Six microphones under a robot's deck find out where a voice comes from. Each must hear only through its own sound duct, or the directions blur.

- The microphones sit on a board, evenly spaced on a circle of 70 mm, with their sound holes facing up.
- Above each, a plastic duct ends in a face 4.6 mm across, closed by a thin membrane that must not be covered in its middle.
- The gap from microphone to membrane is 1 mm when the board is screwed up.
- Two screw bosses, about 6 mm across, stand 22 mm either side of the circle's centre. The board is 84 x 84 mm.
- The part goes on from below, before the board, and should be hard to misplace.
- 2,000 boards a year.

Six loose dots would each have to be placed by hand over a 4.6 mm target. One ring brings all six holes at their right spacing, and is lined up once.

I cut it from self-adhesive closed-cell foam on a steel-rule die. Closed cells matter twice: they block sound from duct to duct, and air from the space around. The foam is 1.5 mm thick and is pressed to 1 mm, a third of its height. That takes up small differences between the microphones without a hard push on the board.

The holes are 2 mm. On a duct face of 4.6 mm this leaves a sealing land of 1.3 mm all round and keeps the membrane's middle free. The ring runs from 61 to 79 mm across, so it clears the two bosses inside and stays on the board outside.

A plain ring would be easy to misplace: it would pass the bosses with over 5 mm to spare, and a turn of about 2 degrees would move the holes by 1.3 mm, which uses up the sealing land. So the ring has two inward lugs, 12 mm wide and in line with two opposite sound holes, each with a 6.5 mm hole 22 mm from the centre. These slip over the bosses, which stand 2.25 mm further down than the membranes and so guide the ring before it sticks. On bosses of 6.2 mm the play moves the sound holes by less than 0.3 mm, which leaves 1 mm of the land.

CAD program (build123d, mm):

```python
"""Microphone gasket. It seals each microphone to its own duct."""

from build123d import *

MIC_RING = 70
MIC_COUNT = 6
MIC_GASKET = (MIC_RING - 9, MIC_RING + 9, 1.5)
MIC_PORT = 2
MIC_LUG_X, MIC_LUG_W, MIC_LUG_HOLE = 22, 12, 6.5  # lugs that slip over the deck's two screw bosses


def ring(bore, d, low, high):
    with BuildPart() as tube:
        with BuildSketch(Plane.XY.offset(low)):
            Circle(d / 2)
            Circle(bore / 2, mode=Mode.SUBTRACT)
        extrude(amount=high - low)
    return tube.part


bore, d, t = MIC_GASKET
with BuildPart() as gasket:
    add(ring(bore, d, 0, t))
    with BuildSketch(), PolarLocations((MIC_LUG_X + bore / 2) / 2, 2):  # each lug runs from its boss into the ring
        SlotCenterToCenter(bore / 2 - MIC_LUG_X, MIC_LUG_W)
    extrude(amount=t)
    with PolarLocations(MIC_LUG_X, 2):
        Hole(MIC_LUG_HOLE / 2)
    with PolarLocations(MIC_RING / 2, MIC_COUNT):
        Hole(MIC_PORT / 2)

result = gasket.part
```
